- Takes the clamping force of a cover screw, so that the nylon housing round it doesn't creep. It must also keep the loosened screw from falling overboard.
- Datum: the joint face between housing and cover.
- Above: a steel M4 insert in the cover, its head 7.9 across and flush with the joint.
- Below: an M4 washer, 9 across and 0.8 thick, under the screw's head.
- Screw: M4, 20 long, threaded over its last 6.5 only, with a 2.8 waist behind.
- The housing's column round it is 13.5 across. 11.7 below the joint its nylon steps back, facing the washer's rim, and runs on down round a key way 9.6 wide.
- Force: 1.5 kN from the screw; 220 N from the seal tries to push the limiter out of the nylon.
- Loosened, the screw must clear the joint so that the cover lifts off.
- Rain and spray. 480 a year.

Steel has to carry the 1.5 kN from washer to insert, so this is a stainless bush, 7 across and 12 long, turned from bar. It stands 0.3 out of the nylon below, so that the washer meets steel first. Its outside is knurled and melted into the nylon, which then holds only the seal's 220 N.

The bore does the second job. From the joint a well 4.8 wide goes 8 deep, and the last 4 are tapped M4. The screw is first driven up through that thread. When it is tight, its waist lies in the limiter. When it is loosened, its 6.5 of thread drops wholly into the well and rests on the tapped part. It leaves only if the key keeps turning after that drop and winds it out through the thread.

The well leaves a ring of 20.4 mm² at the joint, so 1.5 kN presses it with 74 MPa, little for 316. The lower edge is broken by 0.3.

The part in CadQuery (millimetres):

```python
"""Compression limiter. Knurled, and melted into the hull. A cover screw clamps washer, limiter and insert, so that the plastic holds only the O-ring's push."""

import cadquery as cq

LIMITER_D = 7
LIMITER_L = 12
LIMITER_EDGE = 0.3
LIMITER_BORE, LIMITER_WELL = 4.8, 8  # a loosened cover screw drops into this well, clear of the cover, and hangs on the thread below it


r, well, edge = LIMITER_D / 2, LIMITER_BORE / 2, LIMITER_EDGE

result = (
    cq.Workplane("XZ")
    .polyline([
        (well, 0),
        (r, 0),
        (r, edge - LIMITER_L),
        (r - edge, -LIMITER_L),
        (2, -LIMITER_L),
        (2, -LIMITER_WELL),
        (well, -LIMITER_WELL),
    ])
    .close()
    .revolve(360, (0, 0, 0), (0, 1, 0))
)
```
